A 3 mm shaft sticks out of the right coarse knob of a classroom microscope and drives the fine focus. This part turns the shaft and shows how far it has turned.

Heights are from the floor of a recess in the coarse knob, 50.6 mm across at its floor, 51 mm at its mouth and 3.5 mm deep, with index marks on its rim.
- One turn lifts the stage 0.2 mm. Height must read to 0.003 mm or finer.
- Shaft: flat 1.0 mm from its axis; M3 thread from 17.5 mm to its end at 24.5 mm.
- An M3 locking nut, 4 mm high, presses the part onto a 13.5 mm friction disc, whose face is at 2.1 mm.
- Two screw heads, 5.6 mm wide at 19 mm radius, rise to 3.2 mm.
- A cap, 24.2 mm across and 1.3 mm thick at its edge, hides the nut.
- Torque stays under 30 N mm, as the drive slips at its stops.
- 5 to 35 °C, wiped with 70% ethanol.
- 5,000 a year.

Reading 0.003 mm on 0.2 mm a turn takes at least 67 divisions. I use 100, so each is 0.002 mm. On a rim of about 50 mm they lie 1.56 mm apart, wide enough to read, and every fifth is longer. The rim still clears the recess by nearly 0.5 mm all round.

The knob is moulded in ABS. The ticks stand in the mould's cavity, so the scale needs no engraving or printing.

The scale lies on a cone that is hollow underneath, which carries it over the two screw heads. Inside, a slim hub reaches down to the friction disc and passes on the nut's pressure. The D-shaped hole is 7 mm long. At 30 N mm its flat takes about 30 / 1.1 = 27 N, little for that length of ABS.

The nut sits in a deep recess, wide enough for a socket, with a ledge for the cap at its mouth. Twenty flutes, 0.7 mm deep, give grip.

CAD program (FreeCAD, mm):

```python
"""Dial knob. z runs outward along the shaft; the floor of the coarse knob's recess is at z = 80.5."""

import FreeCAD as App
import Part
from FreeCAD import Vector

FINE_FLOOR = 100
FINE_END = 108.5
TICKS = 100
FINE_WAVE = (10, 12.6, 0.2, 0.8)
BUSH_FACE = 81.3
DISC_T = 0.5
DISC_Z = BUSH_FACE + FINE_WAVE[-1]
FINE_KEY = 1

O = Vector(0, 0, 0)
Y = Vector(0, 1, 0)
Z = Vector(0, 0, 1)


def spun(points):
    """A solid about z from an outline of (radius, z)."""
    corners = [Vector(r, 0, z) for r, z in points]
    face = Part.Face(Part.makePolygon(corners + corners[:1]))
    return face.revolve(O, Z, 360)


def flutes(angles, r, start, end):
    """Round grip grooves; start and end are (radius, z) of their floor."""
    a, b = Vector(start[0] + r, 0, start[1]), Vector(end[0] + r, 0, end[1])
    flute = Part.makeCylinder(r, (b - a).Length, a, b - a)
    return [flute.rotated(O, Z, angle) for angle in angles]


def tick_length(k):
    return 3.5 if k % 5 == 0 else 2.2


def dee(d, flat, z, length):
    """A hole with a flat at +x."""
    hole = Part.makeCylinder(d / 2, length, Vector(0, 0, z))
    return hole.cut(Part.makeBox(d, 2 * d, length, Vector(flat, -d, z)))


def make_fine_knob():
    knob = spun([(1.8, DISC_Z + DISC_T), (3.5, DISC_Z + DISC_T), (3.8, FINE_FLOOR - 2), (13, FINE_FLOOR - 2), (14.2, 87.3), (22.6, 83.3), (25, 83.3), (24.9, 84.5), (16.5, 88.5),
                 (14.6, 107.7), (13.8, FINE_END), (12.3, FINE_END), (12.2, FINE_END - 1.5), (11.5, FINE_END - 1.5), (11.4, FINE_FLOOR), (0, FINE_FLOOR), (0, 93), (1.6, 93)])
    knob = knob.cut(flutes(range(0, 360, 18), 1.6, (15.6, 90.5), (13.75, 109)))
    return knob.cut(dee(3.04, FINE_KEY + 0.02, 92, 9))


ticks = []
for n in range(TICKS):
    length = 2 * tick_length(n) + 1.5
    tick = Part.makeBox(length, 0.3, 0.4, Vector(-length / 2, -0.15, -0.2))
    tick.rotate(O, Y, 25.5)
    tick.translate(Vector(24.9, 0, 84.5))
    tick.rotate(O, Z, 360 / TICKS * n)
    ticks.append(tick)

result = make_fine_knob().cut(ticks)
Part.show(result)
```
